Three 6 mm air hoses run up the back of a 60 mm square steel column and need a cover against knocks and dirt. The column's corners have a 9 mm radius. The column has two M5 threads on its back's centreline. Take the lower as datum; the other is 612 mm above it. A spacer 8 mm in diameter sits round each screw, between column and cover. Hoses must be covered from below the lower screw to above the upper one. One of them turns into the column 130 mm above datum, 8 mm off the centreline.

A sheet-metal cover on a moving carriage passes behind the column. Its inner face is 25 mm from the column's back, and it begins 10 mm to one side of the centreline. There is no load beyond handling. Expect water and tire soap. We build 1,500 a year.

A plain U-channel does this in two bends. It is 2 mm DC01 sheet, laser-cut, folded with a 2 mm inside radius and powder coated.

Depth is the tight dimension. Three 6 mm hoses lying one behind another need 18 mm, so the channel is 20 mm deep inside and 22 mm outside. That leaves 3 mm to the passing cover. The width is 40 mm, 36 mm inside, which gives 14 mm between a screw's spacer and the wall for the hoses to pass. It also sits on the flat of the column's back.

The length of 658 mm runs 25 mm past the lower screw and 21 mm past the upper. The hose that turns off does so inside the channel, so the walls need no cut-out. Two 5.5 mm holes on the centreline take the M5 screws, whose heads stay clear of the moving cover.

CAD program (CadQuery, mm):

```python
"""Hose duct. x = 0 is the column's back; z = 0 is the duct's lower end, 25 mm below the lower screw, the brief's datum.
DUCT_Z and DUCT_SCREWS are heights in the whole machine; only their differences count here."""

import cadquery as cq

SHEET = 2  # thickness, and also the inside bend radius
DUCT_W, DUCT_D, DUCT_Z, DUCT_L, DUCT_SCREWS = 40, 22, 245, 658, (270, 882)

outer = (
    cq.Workplane("XY")
    .box(DUCT_D, DUCT_W, DUCT_L, centered=(False, True, False))
    .edges("|Z and >X")
    .fillet(2 * SHEET)
)
inner = (
    cq.Workplane("XY")
    .box(DUCT_D - SHEET, DUCT_W - 2 * SHEET, DUCT_L, centered=(False, True, False))
    .edges("|Z and >X")
    .fillet(SHEET)
)
screws = (
    cq.Workplane("YZ", origin=(DUCT_D, 0, 0))
    .pushPoints([(0, z - DUCT_Z) for z in DUCT_SCREWS])
    .circle(5.5 / 2)
    .extrude(-SHEET)
)

result = outer.cut(inner).cut(screws)
```
